- Closes the cable box at the back of a welding robot's base and carries its two sockets.
- Datum: centre of the opening, x right and y up, seen from outside.
- Base: a milled face 200 × 138 mm round a 164 × 104 mm window, with M5 threads at (±90, ±60) and (0, ±60). A 2 mm rubber gasket lies between.
- Sockets, from outside, centred at (−58, 0) and (−12, 0): body 29 × 65 mm, M3 screws at ±16 and ±39 mm from each centre.
- Inside: a circuit board on M3 pillars at x = 24 and 70, y = −40 and 0; a battery clip with an M5 screw at (50, 42); an M5 earth terminal near the top.
- IP54. Plugs are pushed in and pulled out by hand.
- Each robot has one; 1,500 a year.

Everything bolts to this plate, so it can be fitted out on the bench, is wired to the harness at the robot and then closes the box. That calls for threads in the plate itself: nuts inside would be out of reach once it is on. At 5 mm, S235 gives M3 ten turns and M5 six. It also stays flat enough between screws to press the gasket evenly. All fourteen threads run right through the plate, inside the gasket's line, so for IP54 the screws and pillars are set in thread locker; the earth screw goes in dry, and its hole is sealed from outside.

The outline is 196 × 134 mm with 8 mm corners, just inside the milled face. Six 5.5 mm holes follow the base; the two in the middle halve the 180 mm span along top and bottom, where a gasket would otherwise leak first.

Socket openings are 30 × 66 mm, half a millimetre clear all round, and leave a 16 mm web between them. The earth thread is at (13, 44), beside the sockets. Laser cutting makes the outline and openings; then the plate is tapped and painted, with the threads masked, and on the inside a 12 mm spot round the earth thread: the plate sits on rubber, and a lug on paint could leave it unearthed.

The model, in FreeCAD:

```python
"""Connector plate."""

import FreeCAD as App
import Part
from FreeCAD import Vector


def corners(u0, u1, v0, v1):
    return [(u0, v0), (u1, v0), (u1, v1), (u0, v1)]


def oblong(u0, u1, v0, v1, r, z, height):
    """A block with its upright edges rounded."""
    block = Part.makeBox(u1 - u0, v1 - v0, height, Vector(u0, v0, z))
    upright = [e for e in block.Edges if e.BoundBox.XLength < 0.01 and e.BoundBox.YLength < 0.01]
    return block.makeFillet(r, upright)


def drilled(points, d):
    """Cylinders that open holes of this diameter right through the plate."""
    return [Part.makeCylinder(d / 2, PANEL_T + 2, Vector(x, y, -1)) for x, y in points]


CLEAR = {3: 3.4, 4: 4.5, 5: 5.5, 6: 6.6, 8: 9, 10: 11, 16: 18}
PANEL_T = 5
PANEL_OUTLINE = (-98, 98, -67, 67, 8)
SOCKET_AT, SOCKET_CUT, SOCKET_HOLES = [(-58, 0), (-12, 0)], (30, 66), corners(-16, 16, -39, 39)
BOARD_AT = (47, -20)
BOARD_HOLES = corners(-23, 23, -20, 20)
BATTERY_AT = (50, 42)
PANEL_TAPS = corners(-90, 90, -60, 60) + [(0, -60), (0, 60)]

SOCKET_TAPS = [(x + u, y + v) for x, y in SOCKET_AT for u, v in SOCKET_HOLES]
BOARD_TAPS = [(BOARD_AT[0] + u, BOARD_AT[1] + v) for u, v in BOARD_HOLES]
EARTH_AT = (13, 44)
BATTERY_TAPS = [BATTERY_AT, EARTH_AT]

plate = oblong(*PANEL_OUTLINE, 0, PANEL_T)

width, height = SOCKET_CUT
cuts = [
    oblong(x - width / 2, x + width / 2, y - height / 2, y + height / 2, 2, -1, PANEL_T + 2)
    for x, y in SOCKET_AT
]
cuts += drilled(PANEL_TAPS, CLEAR[5])
cuts += drilled(SOCKET_TAPS, 3)
cuts += drilled(BOARD_TAPS, 3)
cuts += drilled(BATTERY_TAPS, 5)

result = plate.cut(cuts)
Part.show(result)
```
